A servo motor's shaft carries rotor, bearings and encoder at 6000 rpm. Stations count back from the mounting flange's face.

- Customer's hub: 19 k6, smooth, from −40 to 0, with an M6 centre thread. It must stop at the flange's face.
- Optional seal lip on 20 mm, from 1.5 to 6.5.
- Front bearing, 20 mm bore, from 8.5 to 22.5, fixed both ways; a circlip 20 x 1.2 goes before it. Inner ring 28.6 across.
- Rotor core with end plates, bore 22 H7, from 35.75 to 114.25, pushed on from the rear. It passes on 22.8 N m.
- Rear bearing, 17 mm bore, from 128 to 140. Inner ring 24.4 across.
- Encoder hub, 12.7 mm bore, drawn by an M5 screw against the end at 156.
- Loads: 580 N across at −20, and 115 N rearward.
- 8,000 a year.

All seats share one axis, so I turn the shaft from C45 bar and grind the seats between centres, with reliefs for the wheel beside the bearing shoulders.

Diameters fall from a 26 mm collar toward both ends. The collar stops the front bearing on one side and the rotor on the other. Behind the rotor the shaft drops to 21.5 mm, so the core slides freely up to its seat, and this step also stops the rear bearing. The core's seat is 22.04 mm, and the press fit alone carries the torque. With no key the shaft stays balanced.

A short cone from 19 to 20 mm ends in the flange's face and stops a hub with a 0.5 mm chamfer there.

The circlip groove is 19 mm at its floor and the front relief 19.5 mm. With 580 N on a lever of up to 35 mm and 22.8 N m of torque, both see about 38 MPa, low for C45 even with the notch.

CAD program (build123d, mm):

```python
"""Shaft."""

import math
from build123d import *

LEAD_IN = 0.5
FRONT_BEARING, FRONT_BEARING_AT = (20, 28.6, 47, 14), 8.5  # 6204-2RSL: bore, inner ring, outside, width
REAR_BEARING, REAR_BEARING_AT = (17, 24.4, 40, 12), 128  # 6203-2RSL
FRONT_BEARING_END, REAR_BEARING_END = FRONT_BEARING_AT + FRONT_BEARING[3], REAR_BEARING_AT + REAR_BEARING[3]
SHAFT_CLIP_T, SHAFT_CLIP_GROOVE, SHAFT_CLIP_SLOT = 1.2, 19, 1.3  # DIN 471 20 x 1.2
CLIP_PLAY = 0.05  # of the circlip to the front bearing; a spring behind the rear bearing holds the rotor forward, with the collar against the front one
STATOR_SHEET, STATOR_SHEETS, STACK_AT = 0.35, 200, 40
STACK = STATOR_SHEET * STATOR_SHEETS
ROWS = 3
ROW_L = 23.5
CORE_L = ROWS * ROW_L
CORE_AT = STACK_AT + (STACK - CORE_L) / 2
CORE_END = CORE_AT + CORE_L
PLATE_T = 4
END_D, END_L, END_CHAMFER = 19, 40, 0.8
CENTRE_THREAD, CENTRE_MOUTH, CENTRE_TAPPED, CENTRE_DRILLED = 6, 7.6, 16, 21  # depths
MARK_FROM, MARK_TO, MARK_DEPTH, MARK_TURN = 5, 8.3, 0.2, 18
COLLAR_D, SEAT_D, SEAT_PRESS, JOURNAL_PRESS = 26, 22, 0.04, 0.01  # the core is pressed on, 22 H7/s6, and holds over 100 N m at the least grip
COLLAR_END = CORE_AT - PLATE_T
SEAT_END, JOURNAL_END, WAIST_D = CORE_END + PLATE_T + 1.5, REAR_BEARING_END + 1, 21.5
STUB_D, STUB_PLAY, SHAFT_END = 12.7, 0.02, 156  # for the encoder's hollow hub
STUB_THREAD, STUB_MOUTH, STUB_TAPPED, STUB_DRILLED = 5, 6.5, 13, 16
NECK_W, NECK = 2, 0.25  # grinding reliefs


def tan(degrees):
    return math.tan(math.radians(degrees))


def vertices_at(sketch, corners, radius):
    """The sketch's vertices at those corners that have this radius."""
    spots = [Vector(c[:2]) for c in corners if c[2:] == (radius,)]
    return [v for v in sketch.vertices() if any((Vector(v) - s).length < 1e-6 for s in spots)]


def contour(corners, plane=Plane.XY):
    """A face through corners; a third number rounds that corner."""
    with BuildSketch(plane) as sketch:
        Polygon(*[c[:2] for c in corners], align=None)
        for radius in sorted({c[2] for c in corners if len(c) > 2}):
            fillet(vertices_at(sketch, corners, radius), radius)
    return sketch.sketch


def half_section(corners):
    """Corners (radius, z) of what is revolved about the axis."""
    return contour(corners, Plane.XZ)


def tapped_section(thread, pitch, tapped, drilled, mouth=0.0):
    """A blind tapped hole that goes down from z = 0, with a 60 degree centre if it has a mouth."""
    core = (thread - pitch) / 2
    top = [(mouth / 2, 0), (thread / 2, -(mouth - thread) / 2 / tan(30))] if mouth else [(thread / 2, 0)]
    return half_section([(0, 0), *top, (thread / 2, -tapped), (core, -tapped), (core, -drilled), (0, -drilled - core / tan(70))])


def tapped_hole(*sizes):
    with BuildPart() as hole:
        revolve(tapped_section(*sizes), Axis.Z)
    return hole.part


FRONT_JOURNAL, REAR_JOURNAL = FRONT_BEARING[0] + JOURNAL_PRESS, REAR_BEARING[0] + JOURNAL_PRESS
CORE_SEAT, STUB = SEAT_D + SEAT_PRESS, STUB_D - STUB_PLAY
SHAFT_CLIP_AT = FRONT_BEARING_AT - CLIP_PLAY - SHAFT_CLIP_T
FRONT_GROOVES = [(SHAFT_CLIP_AT, SHAFT_CLIP_AT + SHAFT_CLIP_SLOT, SHAFT_CLIP_GROOVE), (FRONT_BEARING_END - NECK_W, FRONT_BEARING_END, FRONT_BEARING[0] - 2 * NECK)]
REAR_GROOVES = [(REAR_BEARING_AT, REAR_BEARING_AT + NECK_W, REAR_BEARING[0] - 2 * NECK), (JOURNAL_END, JOURNAL_END + NECK_W, STUB_D - 2 * NECK)]


def shaft_front(stock=0.0):
    """Corners (radius, z) from the tip to the collar; stock is left a side for grinding. The shoulder's cone ends in the flange's face, so a hub stops there."""
    end, journal, collar = END_D / 2 + stock, FRONT_JOURNAL / 2 + stock, COLLAR_D / 2
    return [(END_D / 2 - END_CHAMFER, -END_L), (end, END_CHAMFER + stock - END_L), (end, stock - LEAD_IN), (journal, stock), (journal, FRONT_BEARING_END),
            (collar - 0.3, FRONT_BEARING_END), (collar, FRONT_BEARING_END + 0.3), (collar, COLLAR_END - 0.3)]


def shaft_rear(stock=0.0):
    """Corners from the encoder's end to the collar; each seat starts with a lead-in."""
    stub, journal, waist, seat, collar = STUB / 2 + stock, REAR_JOURNAL / 2 + stock, WAIST_D / 2, CORE_SEAT / 2 + stock, COLLAR_D / 2
    return [(STUB / 2 - LEAD_IN, SHAFT_END), (stub, SHAFT_END - LEAD_IN - stock), (stub, JOURNAL_END), (REAR_JOURNAL / 2 - 0.4, JOURNAL_END),
            (journal, JOURNAL_END - 0.8 - 2 * stock),
            (journal, REAR_BEARING_AT), (waist - 0.3, REAR_BEARING_AT), (waist, REAR_BEARING_AT - 0.3), (waist, SEAT_END + 1), (seat, SEAT_END - 4 * stock),
            (seat, COLLAR_END),
            (collar - 0.3, COLLAR_END), (collar, COLLAR_END - 0.3)]


with BuildPart() as shaft:
    revolve(half_section([(0, -END_L), *shaft_front(), *shaft_rear()[-2::-1], (0, SHAFT_END)]), Axis.Z)
    for start, end, floor in FRONT_GROOVES + REAR_GROOVES:
        revolve(half_section([(floor / 2, start), (floor / 2 + 1, start), (floor / 2 + 1, end), (floor / 2, end)]), Axis.Z, mode=Mode.SUBTRACT)
    with Locations(Plane((0, 0, -END_L), z_dir=(0, 0, -1))):
        add(tapped_hole(CENTRE_THREAD, 1, CENTRE_TAPPED, CENTRE_DRILLED, CENTRE_MOUTH), mode=Mode.SUBTRACT)
    with Locations((0, 0, SHAFT_END)):
        add(tapped_hole(STUB_THREAD, 0.8, STUB_TAPPED, STUB_DRILLED, STUB_MOUTH), mode=Mode.SUBTRACT)
    notch = contour([(-MARK_DEPTH, -END_L), (MARK_DEPTH, -END_L), (0, MARK_DEPTH - END_L)], Plane.YZ.offset(MARK_FROM))
    with BuildPart(mode=Mode.PRIVATE) as mark:
        extrude(notch, amount=MARK_TO - MARK_FROM, dir=(1, 0, 0))
    with PolarLocations(0, 4, MARK_TURN):
        add(mark.part, mode=Mode.SUBTRACT)

result = shaft.part
```
